Bare soldered wires break if they carry load. This piece ties a data cable's pairs to their circuit card inside a plug. Datum: the card's rear edge, at mid thickness.

- Card: 16.6 mm wide, 1.0 mm thick, with a 3 x 2 mm slot centred 3.5 mm from the edge.
- Pairs: four on each face, each 2.3 mm wide and 1.1 mm thick, centred 3.6 and 6.0 mm either side of the middle. Insulation ends at 6 mm; each pair's two 0.26 mm wires and 0.18 mm drain run on to pads at 7 to 9.4 mm.
- Neither a tug on the pairs nor the card's 0.1 mm float may load the joints.
- Room: 21 x 7 mm up to 7.5 mm from the edge; beyond that 15.3 x 4.4 mm. Leave the card bare past 11.5 mm.
- Indoors, near live circuits: flame retardant.
- Yearly need: 200,000.

A clamp would have to grip eight soft pairs evenly. Moulding over them fits every one, and it also encloses the bare wires. The material is a flame-retardant hot-melt polyamide, listed under its nearest grade, PA6 V0, and injected at low pressure so that the wires are not swept off their pads.

The block has two steps to suit the room. The rear one is 18.6 x 4.8 mm and ends 7 mm from the card's edge. It puts 1.0 mm round the card's sides and 0.8 mm over the pairs. The front one is 15 x 3 mm and ends at 11 mm, with about 0.76 mm over the soldered wires.

Plastic fills the card's slot and joins the two faces, so a tug passes into the card through this key and not through solder. The mould parts at the card's middle, and the sides have 1° of draft. The block starts 0.5 mm in from the card's rear edge.

CAD program (CadQuery, mm):

```python
"""Pair holder. The card's rear edge is at x = 39 and its mid thickness at z = 0; x runs forward, toward the pads."""

import cadquery as cq

DRAFT = 1
CARD_X, CARD_T = (39, 81), 1
PITCH = 0.8
CARD_REAR_W, ANCHOR_X, ANCHOR_L, ANCHOR_W = 16.6, 42.5, 3, 2
PAD_X = (46, 48.4)
PAIR_W = 2.3
PAIR_T = 1.1
WIRE_D = 0.26
DRAIN_D = 0.18
PAIR_Y, PAIR_Z, STRIP_X = (4.5 * PITCH, 7.5 * PITCH), (CARD_T + PAIR_T) / 2, PAD_X[0] - 1
HOLDER_X = CARD_X[0] + 0.5
HOLDER_STEPS = ((PAD_X[0], 18.6, 4.8), (PAD_X[1] + 1.6, 15, 3))  # front end, width, height


def make_card():
    card = cq.Workplane("XY", origin=(CARD_X[0], 0, 0)).box(
        CARD_X[1] - CARD_X[0], CARD_REAR_W, CARD_T, centered=(False, True, True)
    )
    # the pair holder keys through this slot
    anchor = cq.Workplane("XY", origin=(ANCHOR_X, 0, 0)).slot2D(ANCHOR_L, ANCHOR_W).extrude(CARD_T, both=True)
    return card.cut(anchor)


def bare_wires():
    """Two conductors and a drain from each pair to their pads"""
    wires = []
    for y in PAIR_Y:
        for d, start, pad in ((WIRE_D, 0.4, 0.5 * PITCH), (WIRE_D, -0.4, -0.5 * PITCH), (DRAIN_D, -0.9, -1.5 * PITCH)):
            z = (CARD_T + d) / 2 - 0.02  # bedded in its solder
            points = [
                (STRIP_X, y + start, PAIR_Z),
                (STRIP_X + 0.3, y + start, PAIR_Z),
                (PAD_X[0] + 0.3, y + pad, z),
                (PAD_X[1] - 0.3, y + pad, z),
            ]
            path = cq.Wire.makePolygon([cq.Vector(*p) for p in points]).fillet(0.5)
            wires.append(cq.Workplane("YZ", origin=points[0]).circle(d / 2).sweep(path).val())
    return (
        cq.Workplane(obj=cq.Compound.makeCompound(wires))
        .mirror("XZ", union=True)
        .mirror("XY", union=True)
    )


def pair_ribbons(start):
    """The pairs from x = start. Neighbouring pairs are one ribbon, without the valleys between them"""
    return (
        cq.Workplane("YZ", origin=(start, 0, 0))
        .rarray(sum(PAIR_Y), 1, 2, 1)
        .rect(PAIR_Y[1] - PAIR_Y[0] + PAIR_W, CARD_T + 2 * PAIR_T)
        .extrude(STRIP_X - start)
        .edges("|X")
        .fillet(PAIR_T / 2)
    )


def holder_step(end, width, height):
    outline = cq.Sketch().rect(end - HOLDER_X, width).vertices().fillet(0.6).reset()
    return (
        cq.Workplane("XY", origin=((HOLDER_X + end) / 2, 0, 0))
        .placeSketch(outline)
        .extrude(height / 2, both=True, taper=DRAFT)
    )


rear, front = HOLDER_STEPS
holder = (
    holder_step(*rear)
    .union(holder_step(*front))
    .cut(make_card())
    .cut(pair_ribbons(CARD_X[0]))
    .cut(bare_wires())
)

result = holder
```
